- Twelve of these make and break a motor's current in a three-pole contactor: two on each moving bridge, and one on each fixed contact facing them.
- Each sits on a flat copper strip, 1.5 mm thick. The strip ends 4 mm from the tip's centre.
- With the contactor open, the facing copper surfaces are 5.5 mm apart, and 3.5 mm of air must remain between the tips.
- On closing, the bridge's carrier travels 1.5 mm further after the tips touch; this is the reserve for wear.
- Force on each tip: 2.5 N at touch, 4 N closed.
- Current: 22 A running, about 132 A as the motor starts, at 240 V AC.
- 36,000 a year.

These tips close on six times the running current with only a few newtons, so they must not weld together. I choose silver with tin oxide: the silver conducts, and the oxide resists welding and burning. The mix is pressed from powder and sintered, which suits a plain disc at 36,000 a year.

The thickness follows from the gap: (5.5 − 3.5)/2 = 1 mm. It also matches the wear reserve. The 1.5 mm of overtravel is used up when each tip of a pair has lost 0.75 mm, and then 0.25 mm of contact material still covers the copper.

The diameter is 6.4 mm, which leaves 0.8 mm of copper to the strip's end. A disc of 8 mm, right up to that end, would use 56% more silver material.

The tips are brazed on. Braze wets the oxide badly, so the back gets a thin layer of pure silver, 0.1 to 0.2 mm of the 1 mm. That is less than the 0.25 mm left at the end of wear, so the faces that meet still hold oxide.

CAD program (OpenSCAD, mm):

```openscad
// Contact tip.

$fn = 96;

TIP_D = 6.4;
TIP_T = 1;

cylinder(d = TIP_D, h = TIP_T);
```
